- Beds a figure's eye, a thin metal cup, on the round side of a lid.
- Datum: the lid's surface at the eye's centre; outward is positive. The lid is upright and 58 mm in diameter.
- The cup is 29 mm across. Its back is flat only over the middle 10.6 mm, with a 4.2 mm hole in the centre.
- Two legs of a 0.8 mm wire tie pass through, 3 mm apart, side by side. The holes in the lid are 1.3 mm.
- Someone may press with 5 N on the cup's edge, 14.5 mm from the centre.
- Both faces are glued with epoxy.
- Shown indoors. Two per figure, 100 a year.

Without a bed the flat cup would touch the lid along one line and rock. The saddle fills that gap: flat in front, hollowed to 29 mm radius behind. It is sintered in PA12 lying on its flat face, and dyed black so that it disappears behind the eye.

Its diameter is 10.5 mm, as large as the cup's flat allows, because the glue area decides the strength. With 5 N at the edge the joint sees 5 × 14.5 / (π × 10.5³ / 32) = 0.6 MPa.

It is 0.8 mm thick in the middle and grows to about 1.3 mm at the sides, where the lid falls away. Two 1.3 mm holes at 3 mm pitch match those in the lid, so the tie lines the saddle up before the glue sets.

The model, in CadQuery:

```python
"""Eye saddle. Glued between the head cap's skirt, which it touches at z = 0, and an eye cup's back; the tie's legs pass its two holes."""

import cadquery as cq

head_cap_d = 58
eye_saddle_d, eye_saddle_t = 10.5, 0.8  # beds the flat cup on the round lid
pupil_pitch = 3
tie_hole_d = 1.3

head_cap = (
    cq.Workplane("XZ", origin=(0, 0, -head_cap_d / 2))
    .circle(head_cap_d / 2)
    .extrude(eye_saddle_d, both=True)
)

saddle = (
    cq.Workplane("XY", origin=(0, 0, eye_saddle_t))
    .circle(eye_saddle_d / 2)
    .extrude(-eye_saddle_d)
    .cut(head_cap)
    .pushPoints([(-pupil_pitch / 2, 0), (pupil_pitch / 2, 0)])
    .hole(tie_hole_d)
)

result = saddle
```
